Two of a quadcopter's four rotors turn clockwise, seen from above. This is their propeller, driven without gears.

- Lift: 19.5 g in hover, 32 g at 22,000 rpm.
- Motor torque: 1.4 mN m continuous, 1.9 mN m peak. Hover is estimated to take 0.019 mN m per mm of disc diameter.
- Shaft: 1.0 mm diameter, plain, ending 4.6 mm above the hub's lower face. The motor's collar ends 0.3 mm below that face.
- It is pushed on by hand and can be pulled off again, at about 18 N.
- Rotor axes are 97 mm apart, and the craft may measure 180 mm over its turning rotors.
- The craft also carries anticlockwise propellers, so the fitter must be able to tell them apart.
- It will strike furniture and floors.
- 100,000 a year.

Torque sets the diameter. At equal lift it grows with the disc, so the 83 mm that the craft's width allows would need 0.019 × 83 = 1.6 mN m in hover, above the 1.4 available. At 63.5 mm it is 1.2 mN m.

PA6 survives knocks, and moulding repeats the twisted blades. Their angle falls from 28° at the root to 14° at the tip, and the chord is widest, 7.3 mm, at half radius. Edges are 0.45 mm thick, so that they fill. At 22,000 rpm each 0.13 g blade pulls with about 11 N, or 4 MPa at the root; lift adds roughly 9 MPa.

The bore touches the shaft only with three flats. They first guide it at 1.02 mm, then grip at 0.9 mm over the last 1.5 mm. Short flats crush a little, so the grip depends less on the bore's exact size; the 18 N is to be tested. One pip on each blade marks the hand.

CAD program (FreeCAD, mm):

```python
"""Clockwise propeller."""

import math
import FreeCAD as App
import Part
from FreeCAD import Vector

Z = Vector(0, 0, 1)
PROP_D = 63.5
HUB_D, HUB_FOOT_D, HUB_H = 4.3, 3.9, 5.8
HUB_BORE, HUB_BORE_DEPTH = 1.3, 4.6  # only its three flats touch the 1 mm motor shaft
HUB_GUIDE, HUB_GRIP, HUB_GRIP_L = 1.02, 0.9, 1.5  # the flats first guide; at the bore's end they are crushed, and grip with about 18 N
CROWN_RING = (1.4, 2.2, 0.15)
BLADE = [(1.2, 3.3, 28, 2.9, 0.9), (5, 4.9, 26, 2.8, 0.85), (10, 6.5, 22, 2.6, 0.8), (16, 7.3, 18, 2.35, 0.75),
         (22, 6.8, 16, 2.1, 0.7), (28, 5.1, 15, 1.9, 0.7), (PROP_D / 2, 3.5, 14, 1.75, 0.65)]
TIP_R = 1.2
BLADE_EDGE = 0.45  # a land in place of a sharp edge
PIPS, PIP_D, PIP_H, PIP_PITCH, BLADE_PIP = {-1: 1, 1: 2}, 0.9, 0.25, 1.6, 5.5  # pips tell the hands apart, in place of letters


def turned(at, *rows):
    """A round solid standing at (x, y), from rows of (diameter, z)."""
    profile = [Vector(0, 0, rows[0][1]), *(Vector(d / 2, 0, z) for d, z in rows), Vector(0, 0, rows[-1][1])]
    face = Part.Face(Part.makePolygon(profile + profile[:1]))
    return face.revolve(Vector(0, 0, 0), Z, 360).translated(Vector(at[0], at[1], 0))


def pip(at):
    return turned((at.x, at.y), (PIP_D + 0.1, at.z - 0.35), (PIP_D - 0.3, at.z + PIP_H))


def blade_section(row, sense):
    radius, chord, pitch, height, thick = row
    slope = math.radians(pitch)

    def at(c, t):
        return Vector(radius, sense * c * math.cos(slope), height + c * math.sin(slope) + t)

    lead, trail, edge = chord / 2, -chord / 2, BLADE_EDGE / 2
    return Part.Wire([Part.makeLine(at(trail, -edge), at(lead, -edge)),
                      Part.makeLine(at(lead, -edge), at(lead, edge)),
                      Part.Arc(at(lead, edge), at(0, thick - edge), at(trail, edge)).toShape(),
                      Part.makeLine(at(trail, edge), at(trail, -edge))])


def blade_back(radius):
    """The middle of a blade's upper face, near its root."""
    (r0, *_, height0, thick0), (r1, *_, height1, thick1) = BLADE[1:3]
    share = (radius - r0) / (r1 - r0)
    return Vector(radius, 0, (height0 + thick0) * (1 - share) + (height1 + thick1) * share - BLADE_EDGE / 2)


def triangle(radius, z):
    """A three-sided outline, from the radius to its corners."""
    corners = [Vector(radius * math.cos(k * math.tau / 3), radius * math.sin(k * math.tau / 3), z) for k in range(3)]
    return Part.makePolygon(corners + corners[:1])


def hub_bore():
    bore = turned((0, 0), (HUB_BORE + 0.4, -0.5), (HUB_BORE + 0.4, 0), (HUB_BORE, 0.3), (HUB_BORE, HUB_BORE_DEPTH))
    bore = bore.rotated(Vector(0, 0, 0), Z, 180)  # puts the seam where a flat cuts it away
    start = HUB_BORE_DEPTH - HUB_GRIP_L
    levels = [(HUB_GRIP + 2, -1), (HUB_GUIDE, 0.5), (HUB_GUIDE, start - 0.3), (HUB_GRIP, start), (HUB_GRIP, HUB_H)]
    return bore.common(Part.makeLoft([triangle(radius, z) for radius, z in levels], True, True))


def ring(outer, inner, z0, z1):
    base = Vector(0, 0, z0)
    return Part.makeCylinder(outer / 2, z1 - z0, base).cut(Part.makeCylinder(inner / 2, z1 - z0, base))


sense = -1

hub = turned((0, 0), (HUB_FOOT_D, 0), (HUB_FOOT_D + 0.1, 1.5), (HUB_D, 1.8), (HUB_D, 4.3), (HUB_D - 0.1, HUB_H))
hub = hub.makeFillet(0.9, [e for e in hub.Edges if e.BoundBox.ZMin > HUB_H - 0.01])

tip_y = BLADE[-1][1] / 2 - 0.05
tip = Part.Face(Part.makePolygon([Vector(0, -14, 0), Vector(PROP_D / 2, -tip_y, 0), Vector(PROP_D / 2, tip_y, 0),
                                  Vector(0, 14, 0), Vector(0, -14, 0)])).extrude(Z * HUB_H)
tip = tip.makeFillet(TIP_R, [e for e in tip.Edges
                             if e.BoundBox.XMin > PROP_D / 2 - 0.01 and e.BoundBox.ZLength > HUB_H - 0.01])
blade = Part.makeLoft([blade_section(row, sense) for row in BLADE], True, False, False, 8).common(tip)

parts = [blade] + [pip(blade_back(BLADE_PIP + k * PIP_PITCH)) for k in range(PIPS[sense])]
parts += [part.rotated(Vector(0, 0, 0), Z, 180) for part in parts]
prop = hub.multiFuse(parts).removeSplitter()

inner, outer, depth = CROWN_RING
prop = prop.cut(hub_bore()).cut(ring(outer, inner, HUB_H - depth, HUB_H))

result = prop.removeSplitter()
Part.show(result)
```
